Design the pivot on which one leg of a robot's leg-wheel swings, once every wheel turn.

- It is held at one end only, in a rotating aluminium arm 5 mm thick with a through thread M4. Nothing may stand out behind the arm.
- The leg turns on two plastic bushes with an 8 mm bore, which run dry. Over their flanges the leg measures 20.8 mm, and it needs 0.2 mm of end play in all.
- The flanges are 15 mm across.
- A fixed frame stands 37.5 mm from the arm's face, and the pin must pass behind it.
- Knocks: 60 N on the leg up to 20.5 mm from the arm's face, and 91 N from its link 31.7 mm from it, at worst in the same direction.
- It goes in and out from the outer end, with a hand tool.
- Dry rooms, twelve a year.

Held at one end, the pin is bent at the arm by up to 60 x 20.5 + 91 x 31.7 = 4,100 N mm. A plain 4 mm pin would see 650 MPa. I make it a shoulder bolt: the 7.95 mm shank sees 83 MPa, and its M4 end only clamps the shoulder to the arm. With 2 kN of preload and a seat radius of 3.67 mm, the shoulder tips only at 7,300 N mm.

It is turned from 42CrMo4 bar and nickel plated, which gives the dry bushes a smooth surface. Plated, it measures 7.96 mm, at least 0.04 mm under their bore.

The shank is 21.0 mm long for a 20.8 mm leg, which sets the end play however hard the pin is tightened. A relief at the thread's root lets the shoulder seat fully.

The head is 10 mm across and 1.5 mm high, and ends 22.5 mm from the arm, well clear of the frame. A 4 mm hex socket reaches down into the shank.

CAD program (CadQuery, mm):

```python
"""Leg pin. Shoulder bolt with an M4 end; z = 0 seats on the arm"""

import math

import cadquery as cq

LEG_W = 20
SLEEVE_T = 1
FLANGE_SINK = 0.6
LEAD_IN = 0.3
ARM_T = 5
PIN_D, PIN_PLAY = 7.95, 0.1  # its shoulder seats on the arm; the flanges have this play toward arm and head
PIN_GRIP = LEG_W + 2 * (SLEEVE_T - FLANGE_SINK + PIN_PLAY)
PIN_THREAD_D, PIN_RELIEF_D, PIN_RELIEF_W = 4, 3, 1.1
PIN_HEAD_D, PIN_HEAD_H, PIN_KEY, PIN_KEY_DEPTH, PIN_PILOT_DEPTH = 10, 1.5, 4, 3, 3.4


def turned(*profile):
    """A half section of (diameter, z) points, for a revolve about z."""
    return cq.Workplane("XZ").polyline([(d / 2, z) for d, z in profile]).close()


top = PIN_GRIP + PIN_HEAD_H
head = cq.Workplane("XY", origin=(0, 0, top))
pin = (
    turned((0, -ARM_T), (PIN_RELIEF_D, -ARM_T), (PIN_THREAD_D, 0.5 - ARM_T), (PIN_THREAD_D, -PIN_RELIEF_W), (PIN_RELIEF_D, -PIN_RELIEF_W), (PIN_RELIEF_D, 0),
           (PIN_D - 2 * LEAD_IN, 0), (PIN_D, LEAD_IN), (PIN_D, PIN_GRIP), (PIN_HEAD_D, PIN_GRIP), (PIN_HEAD_D, top - LEAD_IN), (PIN_HEAD_D - 2 * LEAD_IN, top), (0, top))
    .revolve(360, (0, 0), (0, 1))
    .cut(head.polygon(6, PIN_KEY / math.cos(math.pi / 6)).extrude(-PIN_KEY_DEPTH))
    .cut(head.circle(PIN_KEY / 2 - 0.01).extrude(-PIN_PILOT_DEPTH))  # room for the broach's chips
)

result = pin
```
